This sheet covers the face of a walking robot's torso, hides its electronics and carries soft pads and lit markers. It bears no structural load. Measure from the midpoint between the hip axes, as (across, up) in mm.

Requirements:
- Lies flat on a metal frame that ends at 450; M3 screws at (±154, 255), (±103, 391), (±63, -32).
- Glued pads: 128 x 71 at (0, 419.5), 58 x 162 at (±133, 156), 107 x 97 at (0, -34.5).
- Glued markers at (±151, 354) and (0, 306).
- Two wire ports with 11.7 spigots at (±122, 330); the wires of a fourth marker, which sits on the bottom pad at (0, -76), are under 5 thick together and pass at (61, -3).
- Leave a radius of 35 free round each hip bearing at (±137, 0).
- A raised thigh passes underneath: end no lower than -85.
- Comes off for service. Five a year, indoors.

Nothing here needs strength, so black ABS sheet of 1.5 mm will do. It takes glue well, and a router cuts outline and holes in one go without a special tool. A laser would melt the edges and give off poisonous fumes, hydrogen cyanide among them.

The panel is 330 wide, which backs the side pads to their outer edges. Its sides slope in below 80 and leave about 40 free round each hip bearing. Between the hips a tongue about 150 wide goes down to -84 and backs the bottom pad. The top edge is at 452, so the top pad stands 3 over it.

The screw holes are 3.4 for M3 and take up the scatter of the frame's threads. The port holes are 12, which lets the spigots in with a little glue, and the wire hole is 5.

CAD program (FreeCAD, mm):

```python
"""Front panel."""

import math

import FreeCAD as App
import Part
from FreeCAD import Vector

CLEAR = {3: 3.4, 4: 4.5, 5: 5.5}
PANEL_T = 1.5
PANEL_SIDE = [(74, -84, 8), (76, -12, 10), (122, 45, 20), (165, 80, 12), (165, 352, 35), (64, 438, 6), (63, 452, 5)]
PANEL_SCREWS = [(154, 255), (103, 391), (63, -32)]
PORT_AT = (122, 330)
PORT_HOLE = 12
WIRE_HOLE_AT, WIRE_HOLE = (61, -3), 5  # for the lowest marker's wires
STOP_AT = (0, 345)


def both(points):
    """Points and their mirror images in x."""
    return [(s * p[0], *p[1:]) for p in points for s in (1, -1)]


def mirrored(side):
    """The corners of a symmetric outline, from those of its +x side."""
    return [*side, *[(-x, y, r) for x, y, r in reversed(side) if x]]


def rounded(corners):
    """A face from corners (x, y, radius)."""
    points = [Vector(x, y, 0) for x, y, r in corners]
    arcs = []
    for i, (x, y, r) in enumerate(corners):
        p = points[i]
        u = (p - points[i - 1]).normalize()
        v = (points[(i + 1) % len(points)] - p).normalize()
        half = u.getAngle(v) / 2
        t = r * math.tan(half)
        middle = p + (v - u).normalize() * (r / math.cos(half) - r)
        arcs.append((p - u * t, middle, p + v * t))
    edges = []
    for i, (start, middle, end) in enumerate(arcs):
        edges.append(Part.Arc(start, middle, end).toShape())
        edges.append(Part.LineSegment(end, arcs[(i + 1) % len(arcs)][0]).toShape())
    return Part.Face(Part.Wire(edges))


def hole(at, diameter):
    """A cylinder to cut a hole through the panel."""
    return Part.makeCylinder(diameter / 2, PANEL_T + 2, Vector(*at, -1))


stop_button = False

holes = [hole(p, CLEAR[3]) for p in both(PANEL_SCREWS)]
holes += [hole(p, PORT_HOLE) for p in both([PORT_AT])]
if stop_button:
    holes.append(hole(STOP_AT, 16.2))  # 16 mm panel button
else:
    holes.append(hole(WIRE_HOLE_AT, WIRE_HOLE))

part = rounded(mirrored(PANEL_SIDE)).extrude(Vector(0, 0, PANEL_T))

result = part.cut(holes)
Part.show(result)
```
